Lower shell of a four-rotor drone: it shelters the electronics and carries the battery. 100 a year; showers, -20 to 55 °C.

Millimetres from the frame plate's underside at the drone's centre; y aft, z up.

- Plate: M3 screws at (±84, ±28), (±67, 105).
- Four arm necks, Ø35, z 20, at 45°, pushed out from inside; O-ring 32 x 2 at radius 128.7.
- Battery 99 x 220 x 74, 84 N on landing, enters from aft; front y -68, top z -5.4; key groove along its top at x 24, 12.4 wide, 4.8 deep.
- Canopy's foam gasket, 2.1 thick when squeezed, underside z 40: x ±54, 76, 114, 102, 114, 76, 60 at y -144, -108, -70, 0, 70, 108, 160.
- Payload spigot Ø55, y -108; shoulder z -52.5.
- Leg tubes Ø25, splayed 21°, x ±78.
- Arm-catch feet 20 x 8, radius 113.8.
- Screw heads under the plate: Ø5.7 at radius 105 and 121, 9 to each side of each arm's axis; Ø7.6 at (±75.3, ±18.5).
- Leg clamp screws, reached through the flanks at (105, 17.5) and (-105, -17.5), z 29.
- Aerials: (±85, -45).
- Camera window Ø16, nose, z -13.
- Tail: Ø12 lock and button, z 10 and 29; door pin Ø3, y 163.5, z -90.

One shell has to combine a star-shaped rim, a battery bay and many openings, so I mould it in flame-retardant PC-ABS with 2 mm walls and 0.75° draft.

The neck seals need rounder holes than a drafted wall gives. Those four bores are milled to 35.5 mm after moulding. The wall is thickened inward to about 3.2 mm there, which makes room for a 15° lead-in on the side from which the O-ring arrives.

The battery rides on four ribs, with 0.6 mm of play to each side. The bay's mouth flares by 30° and the ribs' rear ends are ramps, so the pack finds its way in. Slots in the bay floor let rotor wash cool it, and a 6 mm hole drains the bay.

Six heat-set inserts take the plate's screws. The chin's hole is 55.8 mm, so the payload spigot passes without loading the plastic. The nose has two vents: the shell sheds water but is not sealed.

The part in build123d (millimetres):

```python
"""Hull."""

import functools
import math
from build123d import *

ARM_Z = 380
ARM_ANGLES = (45, 135, 225, 315)
INSERT_M3, INSERT_DEPTH = 4, 5.5  # holes for heat-set inserts
PLATE_T, FRAME_GAP = 1.5, 37
AXIS_H = PLATE_T + FRAME_GAP / 2
PLATE_INSET, PLATE_R = 3.6, 4
HULL_SCREWS = [(84, -28), (84, 28), (67, 105)]
NOSE, TAIL = -144, 160
ARM_FACE = 130  # from the centre to the wall that an arm passes
STAR = [(54, NOSE), (76, -108), (114, -70), (102, 0), (114, 70), (76, 108), (60, TAIL)]
STAR_LOW = [(52, NOSE + 1), (75.3, -107.6), (111.3, -71.6), (101, 0), (111.3, 71.6), (75.3, 107.6), (58.4, TAIL)]
STAR_R = 7
HULL_WALL, HULL_RIM = 2, 40
CORNER_R, BAY_ROOT_R = 1.2, 0.6  # in the corners between its walls; round the bay's root, where the step is narrow
BELLY_ROOT = (-122, 146)  # between these the tub overhangs the belly, and the corner under it is round
CHIN_Z = -52
DRAFT = 0.75
BAY_Z, BAY_FRONT, BAY_HALF = -84, -70, 53.5  # battery bay behind the chin
BELLY = [  # height, nose, half widths at the nose, under the front arms, along the battery and at the tail, corner radius
    (2, NOSE + 1.4, 51.6, 70, 63.5, 55.9, 7),
    (-12, NOSE + 2, 51.6, 61, 58.5, 55.6, 9),
    (-26, NOSE + 2.7, 51.6, 57, 56.3, 55.2, 11),
    (-39, NOSE + 3.3, 51.6, 55.8, 55.4, 54.9, 13),
    (CHIN_Z, NOSE + 4, 51.6, 55, 54.9, 54.6, 15)]
BELLY_BREAKS = (-102, -40, 100, 148)
RUNNERS, GUIDES, RIB_T, RIB_ROOT_R = (-36, -12, 12, 36), (-45, 15, 75, 135), 1.6, 0.5  # ribs under and beside the battery
BAY_PLAY, BAY_FLARE, BAY_RAMP = 0.6, 30, 12  # to each side of the battery; degrees of the mouth's flare; length of the runners' ramps
BAY_KEY = (24, 10, 3)  # tooth in the mouth, which lets the battery in one way only: x, width and depth
BAY_SLOT, BAY_LANES, BAY_SLOTS = (16, 5), (-24, 0, 24), range(-52, 141, 12)  # the rotors' wash cools the battery through them
SPRUE_Y, DRAIN_D = 20, 6  # the sprue is drilled out to make a drain
WINDOW_Z, WINDOW_D, WINDOW_Y = -13, 16, NOSE + 2
VENT_X, VENT_Z, VENT = 14, 22, (12, 2)
NOSE_TAB, NOSE_PIP = (20, 10, 11), (5, 0.8)  # widths at the rim and at the top, and height; the round boss on it
SPLIT_R = 162
PIN_X = -24
PIN_Z = -11.5
SOCKET_SCREWS = [(x, y) for x in (-57, -41) for y in (-9, 9)]  # M3
NECK_D = 35
NECK_BORE, NECK_LAND, NECK_LEAD_IN = NECK_D + 0.5, 1.9, 15  # the hull's bore; from the wall's face to the cone, and its degrees, on which the O-ring goes in (ISO 3601-2)
NECK_PAD, NECK_PAD_W, NECK_PAD_R, NECK_PAD_RAMP = 3.7, 39, 0.5, 1.5  # it thickens the wall inward for that cone: from the wall's face, width, radius at its foot, run of its ends
NECK_DEPTH = NECK_PAD + 0.5  # where the cone has left the pad
FLANGE_D = 31.4
FOLDED_BACK = PIN_X - FLANGE_D / 2 - PIN_Z  # back of the folded arm's hinge, counted along the arm from SPLIT_R
TUBE_D = 25
BUFFER = (10, 9, 10)  # rubber block between the folded arm and its catch
CATCH_FOOT = (20, 8)
CATCH_FACE = FOLDED_BACK - BUFFER[0]  # the catch's face behind that block
FOOT_D = 32
SKID_X = 210
LEG_SPLAY = 21
LEG_REACH = (ARM_Z - FOOT_D / 2) / math.cos(math.radians(LEG_SPLAY))  # to the middle of the frame
HOLDER_X = SKID_X - LEG_REACH * math.sin(math.radians(LEG_SPLAY))
HOLDER_SCREW = (5, 18.5)
HOLDER_CLAMP = (17.5, -4)
LEG_ACCESS_Z, LEG_ACCESS_D = 29, 12  # plugged way to the clamp screw
GIMBAL_Y = -108
GIMBAL_SPIGOT_D = 55
AERIAL_AT = (85, -45)
BATTERY_W = 99
BATTERY_Z = (-79.4, -5.4)
BATTERY_FRONT = BAY_FRONT + HULL_WALL
DOOR_PIN = (TAIL + 3.5, -90)
DOOR_PIN_D = 3
DOOR_PIN_L = 32
KNUCKLE_R = 3.5
KNUCKLE_X = 12
STUD_Z, BUTTON_Z, TAIL_HOLE = 10, 29, 12.2
ON_FLOOR = (Align.CENTER, Align.CENTER, Align.MIN)
HANGING = (Align.CENTER, Align.CENTER, Align.MAX)


def both_sides(half):
    return [*half, *((-x, y) for x, y in reversed(half))]


def paired(points):
    return [(side * x, y) for x, y in points for side in (1, -1)]


def inset(points, by):
    """An anticlockwise polygon with each side moved inward."""
    moved = []
    for a, b, c in zip([points[-1], *points], points, [*points[1:], points[0]]):
        u, v = ((Vector(q) - Vector(p)).normalized() for p, q in ((a, b), (b, c)))
        shift = Vector(-u.Y - v.Y, u.X + v.X) * by / (1 + u.dot(v))
        moved.append((b[0] + shift.X, b[1] + shift.Y))
    return moved


def outline(half, radius, by=0.0, plane=Plane.XY):
    """A symmetric outline with round corners, drawn in by the given amount."""
    with BuildSketch(plane) as sketch:
        Polygon(*inset(both_sides(half), by), align=None)
        fillet(sketch.vertices(), radius)
    return sketch.sketch


def level(z):
    return Plane.XY.offset(z)


def edges_at(part, z):
    """The edges that lie level at a height."""
    return [edge for edge in part.edges() if all(abs((edge @ t).Z - z) < 1e-3 for t in (0, 0.5, 1))]


@functools.cache
def hull_body(wall=0.0):
    """The hull's skin, or with a wall the room inside it."""
    tub = [outline(STAR_LOW, STAR_R, wall, level(wall - HULL_WALL)), outline(STAR, STAR_R, wall, level(HULL_RIM + wall))]
    belly = [outline([(front, nose), *zip((flare, side - 0.3, side, tail), BELLY_BREAKS), (tail, TAIL + 20)], radius - wall, wall, level(max(z, CHIN_Z + wall)))
             for z, nose, front, flare, side, tail, radius in BELLY]
    end = Plane(origin=(0, TAIL - 1.05 * wall, HULL_RIM), z_dir=(0, -1, 0.005 * wall))  # the tail wall has its draft inside
    floor = outline(STAR_LOW, PLATE_R, PLATE_INSET, level(wall - HULL_WALL))
    with BuildPart() as overhang:
        extrude(floor, amount=5)
        with Locations((0, sum(BELLY_ROOT) / 2)):
            Box(2 * ARM_FACE, BELLY_ROOT[1] - BELLY_ROOT[0], HULL_RIM, mode=Mode.INTERSECT)
    with BuildPart() as chin:
        loft(belly)
        split(bisect_by=end)
        if wall == HULL_WALL:
            fillet([*chin.faces().sort_by(Axis.Z)[0].edges(), *(edge for edge in chin.faces().sort_by(Axis.Y)[-1].edges() if abs(edge.center().X) > 1)], CORNER_R)
        add(overhang.part)
        fillet([edge for edge in edges_at(chin, wall - HULL_WALL) if edge.geom_type == GeomType.BSPLINE], CORNER_R + wall)
    with BuildPart() as bay:
        with BuildSketch(level(BAY_Z + wall)):
            with Locations((0, (BAY_FRONT + wall + TAIL + 20) / 2)):
                RectangleRounded(2 * (BAY_HALF - wall), TAIL + 20 - BAY_FRONT - wall, 6 - wall)
        extrude(amount=CHIN_Z - BAY_Z + 6, taper=-DRAFT)
        fillet(bay.edges().group_by(Axis.Z)[0], 3.5 - wall)
        split(bisect_by=end)
        if wall == HULL_WALL:
            fillet([edge for edge in bay.faces().sort_by(Axis.Y)[-1].edges() if edge.center().Z < CHIN_Z], CORNER_R)
    with BuildPart() as frame:
        loft(tub, ruled=True)
        fillet(frame.faces().sort_by(Axis.Z)[0].edges(), 3.5 - wall)
        split(bisect_by=end)
    with BuildPart() as hull:
        add([chin.part, bay.part])
        if not wall:
            fillet([edge for edge in edges_at(hull, CHIN_Z) if bay.part.distance_to(edge @ 0.5) < 0.01], BAY_ROOT_R)
        add(frame.part)
    return hull.part


def turned(points, axis=Axis.X):
    """A solid of revolution from (along, diameter) pairs, about X or Z."""
    with BuildPart() as solid:
        with BuildSketch(Plane.XZ):
            Polygon(*((at, d / 2) if axis == Axis.X else (d / 2, at) for at, d in points), align=None)
        revolve(axis=axis)
    return solid.part


def on_arms(points):
    """Places given along and across an arm, on all four arms."""
    return [tuple(Vector(x, y).rotate(Axis.Z, a))[:2] for a in ARM_ANGLES for x, y in points]


SOCKET_HOLES = on_arms([(SPLIT_R + x, y) for x, y in SOCKET_SCREWS])
LEG_HOLES = paired([(HOLDER_X + AXIS_H * math.tan(math.radians(LEG_SPLAY)), 0)])
ARM_HINGES = [Rot(0, 0, a) * Pos(SPLIT_R, 0) for a in ARM_ANGLES]


def flank(y, z):
    """A point of the hull's skin, just behind its waist."""
    share = (z + HULL_WALL) / (HULL_RIM + HULL_WALL)
    waist, corner = (Vector(low) * (1 - share) + Vector(high) * share for low, high in zip(STAR_LOW[3:5], STAR[3:5]))
    return Vector(waist.X + (corner.X - waist.X) * y / corner.Y, y, z)


def square_to_flank(y, z):
    origin = flank(y, z)
    aft, up = flank(y + 1, z) - origin, flank(y, z + 1) - origin
    return Plane(origin, aft, aft.cross(up)).location


LEG_ACCESS = [Rot(0, 0, a) * square_to_flank(HOLDER_CLAMP[0], LEG_ACCESS_Z) for a in (0, 180)]


def holder_holes(side):
    """Screws of the leg holders in the lower (-1) or upper (1) plate."""
    return paired([(HOLDER_X - side * HOLDER_SCREW[0], way * HOLDER_SCREW[1]) for way in (1, -1)])


def battery_opening():
    """The bay's mouth, flared through the tail wall, with the key at its top."""
    low, high = BATTERY_Z
    key_x, key_w, key_depth = BAY_KEY
    with BuildPart() as opening:
        for start, length, flare in ((TAIL - 5, 7, DRAFT), (TAIL - HULL_WALL, HULL_WALL + 0.5, BAY_FLARE)):
            with BuildSketch(Plane.XZ.offset(-start)):
                with Locations((0, (low + high) / 2)):
                    RectangleRounded(BATTERY_W + 2 * BAY_PLAY, high - low + 2 * BAY_PLAY, 4)
            extrude(amount=-length, taper=-flare)
        with BuildSketch(Plane.XZ.offset(5 - TAIL)):
            with Locations((key_x, high)):
                RectangleRounded(key_w, 2 * key_depth, 1.5)
        extrude(amount=-7, taper=DRAFT, mode=Mode.SUBTRACT)
    return opening.part


def door_lugs():
    near, far = KNUCKLE_X + 0.4, DOOR_PIN_L / 2 - 0.3
    with BuildPart() as lugs:
        with BuildSketch(Plane.YZ):
            with Locations(DOOR_PIN):
                Circle(KNUCKLE_R)
            Polygon((TAIL - 13, BAY_Z + 1), (DOOR_PIN[0] - 2, DOOR_PIN[1] - 2.85), (DOOR_PIN[0] + 2, DOOR_PIN[1] + 2.85), (TAIL - 0.5, BAY_Z), (TAIL - 0.5, BAY_Z + 1), align=None)
        extrude(amount=far + 1)
        with BuildSketch(level(BAY_Z + 2)):  # their flanks have draft downward and aft
            Polygon((near - 0.2, TAIL - 15), (far + 0.5, TAIL - 15), (far + 0.2, TAIL + 9), (near + 0.1, TAIL + 9), align=None)
        extrude(amount=-14, taper=DRAFT, mode=Mode.INTERSECT)
        mirror(about=Plane.YZ)
    return lugs.part


def bay_runner():
    """A rib under the battery, with round roots."""
    floor, top = BAY_Z + HULL_WALL, BATTERY_Z[0]
    with BuildPart() as runner:
        with BuildSketch(Plane.XZ.offset(1 - BATTERY_FRONT)) as section:
            Polygon(*both_sides([(RIB_T, floor - 0.5), (RIB_T, floor), (RIB_T / 2, floor), (RIB_T / 2, top)]), align=None)
            fillet(section.vertices().sort_by_distance((0, floor, 0))[:2], RIB_ROOT_R)
        extrude(amount=BATTERY_FRONT - TAIL)
        split(bisect_by=Plane(origin=(0, TAIL - 4 - BAY_RAMP, top), z_dir=(0, floor - 0.5 - top, -BAY_RAMP)))
    return runner.part


def neck_pad():
    """Behind the wall that an arm passes, from the floor to the rim."""
    face, half, run = ARM_FACE - NECK_PAD, NECK_PAD_W / 2, NECK_PAD_RAMP
    with BuildPart() as pad:
        with BuildSketch(Plane.XZ) as section:
            Polygon((face - 1, 0), (face - 1, -0.5), (ARM_FACE, -0.5), (ARM_FACE, HULL_RIM), (face + HULL_RIM * math.tan(math.radians(DRAFT)), HULL_RIM), (face, 0), align=None)
            fillet(section.vertices().sort_by_distance((face, 0, 0))[0], NECK_PAD_R)
        extrude(amount=NECK_PAD_W, both=True)
        with BuildSketch(level(-1)):
            Polygon(*((face + x, side * (half + run * x)) for x, side in ((-2, -1), (5, -1), (5, 1), (-2, 1))), align=None)
        extrude(amount=HULL_RIM + 2, taper=DRAFT, mode=Mode.INTERSECT)
    return pad.part


@functools.cache
def hull_moulding():
    """The hull as it leaves the mould."""
    floor, guide, (tab_w, tab_top, tab_h) = BAY_Z + HULL_WALL, BATTERY_W / 2 + BAY_PLAY, NOSE_TAB
    opening, lugs, runner, pad = battery_opening(), door_lugs(), bay_runner(), neck_pad()
    with BuildPart() as ribs:  # their rear ends are ramps
        with Locations(*((x, 0) for x in RUNNERS)):
            add(runner)
        with BuildSketch(level(floor - 0.5)):
            with Locations(*((0, y) for y in GUIDES)):
                Polygon((guide, -RIB_T / 2), (guide + 5, -RIB_T / 2), (guide + 5, RIB_T / 2 + 10), (guide, RIB_T / 2), align=None)
            mirror(about=Plane.YZ)
        extrude(amount=40, taper=DRAFT)
        with Locations(*(Rot(0, 0, a) for a in ARM_ANGLES)):
            add(pad)
        add(hull_body(HULL_WALL / 2), mode=Mode.INTERSECT)
    with BuildPart() as tab:  # the canopy's nose tucks behind it
        with BuildSketch(Plane.XZ.offset(-NOSE - 1)) as shield:
            Polygon(*both_sides([(tab_top / 2, HULL_RIM - tab_h / 2), (tab_w / 2, HULL_RIM), (tab_top / 2, HULL_RIM + tab_h / 2)]), align=None)
            fillet(shield.vertices(), 2)
        extrude(amount=3)
        with Locations(Location((0, NOSE - 2, HULL_RIM + 1), (90, 0, 0))):
            Cone(NOSE_PIP[0] / 2, NOSE_PIP[0] / 2 - NOSE_PIP[1], NOSE_PIP[1], align=ON_FLOOR)
        with BuildSketch(level(HULL_RIM)):
            with Locations((0, NOSE + 4.7)):
                Rectangle(2 * tab_w, 10)
        extrude(amount=tab_h, taper=-1, mode=Mode.SUBTRACT)
    with BuildPart() as hull:
        add(hull_body())
        with BuildSketch(level(-1)):  # bosses for the inserts
            with Locations(*paired(HULL_SCREWS)):
                Circle(INSERT_M3 + 0.2)
        extrude(amount=-INSERT_DEPTH - 0.5, taper=2)
        add(hull_body(HULL_WALL), mode=Mode.SUBTRACT)
        add([ribs.part, tab.part, lugs])
        with BuildSketch(Plane.XZ.offset(-WINDOW_Y - 1.6)):  # bezel of the camera's window
            with Locations((0, WINDOW_Z)):
                Circle(WINDOW_D / 2 + 2)
        extrude(amount=2.2)
        add(opening, mode=Mode.SUBTRACT)
        with Locations(*(Location((0, TAIL, z), (-90, 0, 0)) for z in (STUD_Z, BUTTON_Z))):
            Cylinder(TAIL_HOLE / 2, 20, mode=Mode.SUBTRACT)
        with BuildSketch(level(1)):
            with Locations(*LEG_HOLES):
                SlotOverall(TUBE_D + 4.4, TUBE_D + 1)
            for places, d in ((SOCKET_HOLES, 7), (holder_holes(-1), 8.4), (paired([AERIAL_AT]), 11)):  # they clear screw heads and nuts
                with Locations(*places):
                    Circle(d / 2)
            with Locations(*(hinge * Pos(CATCH_FACE - CATCH_FOOT[0] / 2, 0) for hinge in ARM_HINGES)):
                RectangleRounded(CATCH_FOOT[0] + 0.4, CATCH_FOOT[1] + 0.4, 2)
        extrude(amount=-HULL_WALL - 1.5, mode=Mode.SUBTRACT)
        with Locations(*paired(HULL_SCREWS)):
            Cylinder(INSERT_M3 / 2, INSERT_DEPTH, align=HANGING, mode=Mode.SUBTRACT)
        with Locations((0, GIMBAL_Y, CHIN_Z)):
            Cylinder(GIMBAL_SPIGOT_D / 2 + 0.4, 2 * HULL_WALL + 0.2, mode=Mode.SUBTRACT)
        with BuildSketch(level(BAY_Z)):
            with Locations(*((x, y) for x in BAY_LANES for y in BAY_SLOTS if x or abs(y - SPRUE_Y) > 20)):
                RectangleRounded(*BAY_SLOT, 2)
        extrude(amount=HULL_WALL + 0.1, mode=Mode.SUBTRACT)
        with Locations(Location((0, WINDOW_Y, WINDOW_Z), (90, 0, 0))):
            Cylinder(WINDOW_D / 2 + 0.15, 3, align=ON_FLOOR, mode=Mode.SUBTRACT)
            Cylinder(WINDOW_D / 2 - 1.5, 8, mode=Mode.SUBTRACT)
        with BuildSketch(Plane.XZ.offset(-NOSE)):
            with Locations(*paired([(VENT_X, VENT_Z)])):
                RectangleRounded(*VENT, 0.8)
        extrude(amount=4, both=True, mode=Mode.SUBTRACT)
    return hull.part


HULL_DRILLED = [  # place of the drill's start, which runs along its -z; diameter; depth
    *((Rot(0, 0, a) * Location((ARM_FACE + 2, 0, AXIS_H), (0, 90, 0)), NECK_D, 16) for a in ARM_ANGLES),
    (Location((0, SPRUE_Y, BAY_Z - 12), (180, 0, 0)), DRAIN_D, 18),
    (Location((DOOR_PIN_L / 2 + 2, *DOOR_PIN), (0, 90, 0)), DOOR_PIN_D + 0.05, DOOR_PIN_L + 5),  # the door's pin is bonded in
    *((place * Pos(0, 0, 2), LEG_ACCESS_D, 9) for place in LEG_ACCESS)]


def neck_bore():
    """The bore that a neck's O-ring seals in. The neck comes from inside, so the lead-in lies there."""
    mouth = NECK_BORE + 2 * (NECK_DEPTH - NECK_LAND) * math.tan(math.radians(NECK_LEAD_IN))
    return turned([(ARM_FACE + 2, 0), (ARM_FACE + 2, NECK_BORE), (ARM_FACE - NECK_LAND, NECK_BORE), (ARM_FACE - NECK_DEPTH, mouth), (ARM_FACE - NECK_DEPTH, 0)])


bore = neck_bore()
with BuildPart() as hull:
    add(hull_moulding())
    for place, d, depth in HULL_DRILLED:
        with Locations(place):
            Cylinder(d / 2, depth, align=HANGING, mode=Mode.SUBTRACT)
    with Locations(*(Location((0, 0, AXIS_H), a) for a in ARM_ANGLES)):
        add(bore, mode=Mode.SUBTRACT)

result = hull.part
```
